The pulley that pulls the carriage of a linear axis is yours. It drives an HTD 5M belt, 25 wide, and one turn must move the carriage 110 mm.

It sits on a 16 mm shaft with a 5 × 5 × 20 key standing 2 mm out of it. A shaft collar and a loose ring, both 19.5 across, clamp it over a length of 30 mm. Two flat guide rings, bore 26.3, outside 39 and 1.5 thick, must end up fixed to it, one at each side of the belt. The housing around it is 34 wide and 45 across.

Peak thrust is 404 N in both directions, at up to 1,100 rpm. Low inertia helps the motor. 500 a year, indoors and dry.

110 mm a turn on a 5 mm pitch means 22 teeth, 33.87 mm over the tips. Aluminium keeps the inertia down, and the key's pressure allows it: 7.1 N m at 8 mm radius is about 890 N on 30 mm², or 30 MPa.

It is turned from 6061-T6 pulley stock that already has the standard round grooves. The toothed face is 27 mm, 2 mm more than the belt. At each end a 26 mm seat, 1.5 long, takes a guide ring. A thin collar beyond it is spread to 27 mm over the ring, which fixes it without screws in a space too small for them.

The collars are hollow, 24 mm inside, so the 19.5 mm clamping faces reach the body, which is exactly 30 long. Over the collars it measures 31, leaving 1.5 mm on each side in the housing. The 16 mm bore is broached for the key.

CAD program (FreeCAD, mm):

```python
"""Drive pulley."""

import math
import FreeCAD as App
import Part
from FreeCAD import Vector

LEAD_IN = 0.5
KEY_W = 5
KEYWAY_RISE = 2.3
MAIN_TEETH = 22
MAIN_OD = 33.87
MAIN_FACE = 27
MAIN_GROOVE = (2.16, 1.56, 7, 0.48)  # HTD 5M, JB/T 7512.2
FLANGE_T = 1.5
MAIN_SEAT_D = 26
STAKE_WALL, STAKE_LIP = 1, 0.5
PULLEY_SEAT_D = 16


def turned(outline):
    """A round piece, from the (diameter, z) points of its half section."""
    points = [Vector(d / 2, 0, z) for d, z in outline]
    section = Part.Face(Part.makePolygon(points + points[:1]))
    return section.revolve(Vector(0, 0, 0), Vector(0, 0, 1), 360)


def pulley_section(teeth, outside, form):
    """The section of pulley stock, form-cut with the round grooves of its belt's standard."""
    depth, r, lean, tip_r = form
    radius = outside / 2
    way = Vector(math.cos(math.radians(lean)), math.sin(math.radians(lean)), 0)
    normal = Vector(-way.y, way.x, 0)
    bottom = Vector(radius - depth, 0, 0)
    center = bottom + Vector(r, 0, 0)
    knee = center + normal * r

    # the tip's round touches the flank and the outside circle
    start = center + normal * (r + tip_r)
    along = start.dot(way)
    flank = math.sqrt(along ** 2 - start.dot(start) + (radius - tip_r) ** 2) - along
    tip_center = start + way * flank
    flank_end = knee + way * flank
    outward = tip_center * (1 / tip_center.Length)
    tip_end = outward * radius
    bisector = outward - normal
    tip_mid = tip_center + bisector * (tip_r / bisector.Length)

    def mirrored(p):
        return Vector(p.x, -p.y, 0)

    def on_outside(angle):
        return Vector(radius * math.cos(angle), radius * math.sin(angle), 0)

    pitch = 2 * math.pi / teeth
    tip_angle = math.atan2(tip_end.y, tip_end.x)
    groove = [
        Part.Arc(mirrored(tip_end), mirrored(tip_mid), mirrored(flank_end)).toShape(),
        Part.LineSegment(mirrored(flank_end), mirrored(knee)).toShape(),
        Part.Arc(mirrored(knee), bottom, knee).toShape(),
        Part.LineSegment(knee, flank_end).toShape(),
        Part.Arc(flank_end, tip_mid, tip_end).toShape(),
        Part.Arc(tip_end, on_outside(pitch / 2), on_outside(pitch - tip_angle)).toShape(),
    ]
    edges = [e.rotated(Vector(0, 0, 0), Vector(0, 0, 1), 360 * i / teeth)
             for i in range(teeth) for e in groove]
    return Part.Face(Part.Wire(edges))


def collar_height(seat):
    """The turned collar that staking spreads into a lip over the flange."""
    inner = seat - 2 * STAKE_WALL
    return STAKE_LIP * ((seat + 2 * STAKE_LIP) ** 2 - inner ** 2) / (seat ** 2 - inner ** 2)


def flange_seat(outside, seat, face, staked):
    """One end of a flanged pulley, from the teeth over the flange's seat to the inside of its collar."""
    end, inner = face / 2 + FLANGE_T, seat - 2 * STAKE_WALL
    lip = [(seat, end), (seat + 2 * STAKE_LIP, end), (seat + 2 * STAKE_LIP, end + STAKE_LIP)] if staked else [(seat, end + collar_height(seat))]
    return [(outside, face / 2), (seat, face / 2), *lip, (inner, lip[-1][1])]


def bore_mouth(bore, seat, face, lead=LEAD_IN):
    end = face / 2 + FLANGE_T
    return [(seat - 2 * STAKE_WALL, end), (bore + 2 * lead, end), (bore, end - lead)]


def both_ends(half):
    return [*[(d, -z) for d, z in reversed(half)], *half]


def hub_keyway(bore):
    return Part.makeBox(bore / 2 + KEYWAY_RISE, KEY_W, 4 * MAIN_FACE, Vector(0, -KEY_W / 2, -2 * MAIN_FACE))


staked = True

# the blank is oversize; the toothed stock gives the outside diameter
blank = turned(both_ends(flange_seat(MAIN_OD + 2, MAIN_SEAT_D, MAIN_FACE, staked) + bore_mouth(PULLEY_SEAT_D, MAIN_SEAT_D, MAIN_FACE)))
stock = pulley_section(MAIN_TEETH, MAIN_OD, MAIN_GROOVE).extrude(Vector(0, 0, 2 * MAIN_FACE))
stock.translate(Vector(0, 0, -MAIN_FACE))
pulley = blank.common(stock).cut(hub_keyway(PULLEY_SEAT_D))

result = pulley
Part.show(result)
```
